Between a pump head and the housing behind it sits a spacer, which also has to show when the piston seal leaks. Both neighbours are 35 mm across, and their faces are 14 mm apart. Measured from the front face, a backing ring 17.94 mm across stands 2.5 mm into the spacer. At 275 bar the seal pushes it rearward with 27.5 x 86.6 = 2.38 kN. From the rear, a spigot 16.94 mm across stands 2 mm in. A 10 mm ceramic piston runs through the middle; the length that solvent wets comes no further back than 4 mm. A guide bush begins at 14 mm and should stay dry. Two M4 screws pass 12 mm left and right of the axis. Leaked water, methanol, acetonitrile or ethanol must drip out underneath. Yearly need: 600.

A leak should leave by the shortest way down, so a 3 mm hole runs from the bore to the underside, 7 mm from the front. That is behind the wetted length of the piston and ahead of the guide bush.

The spacer is turned from PEEK. It stands all four solvents and cannot score the ceramic piston if the two should touch. The loads allow a plastic: the backing ring rests on a ledge between 12 and 18 mm in diameter, where 2380 / 140 = 17 MPa. The rear face spreads the same force over about 700 mm², or 3.4 MPa, so creep should take little of the screws' tension.

The 12 mm bore leaves 1 mm round the piston for leakage to run down. At the rear a 17 mm recess centres the spigot. It is 2.5 mm deep, 0.5 mm more than the spigot is long, so the outer faces meet first. The screws pass through 4.5 mm holes.

CAD program (CadQuery, mm):

```python
"""Spacer. z runs from the front face to the rear, and y points down."""

import cadquery as cq

HEAD_D = 35
SPACER_L = 14
HEAD_SCREW_R = 12
BACKUP_D = 18
BACKUP_L = 4
BACKUP_SINK = 1.5
SPIGOT = (17, 2)

spacer = (
    cq.Workplane("XY")
    .circle(HEAD_D / 2)
    .extrude(SPACER_L)
    .faces(">Z")
    .workplane()
    .cboreHole(12, SPIGOT[0], SPIGOT[1] + 0.5)
    .faces("<Z")
    .workplane()
    .hole(BACKUP_D, BACKUP_L - BACKUP_SINK)
    .faces(">Z")
    .workplane()
    .pushPoints([(-HEAD_SCREW_R, 0), (HEAD_SCREW_R, 0)])
    .hole(4.5)
)

# leak drain
drain = (
    cq.Workplane("XZ", origin=(0, 0, SPACER_L / 2))
    .circle(3 / 2)
    .extrude(-HEAD_D / 2)
)

result = spacer.cut(drain)
```
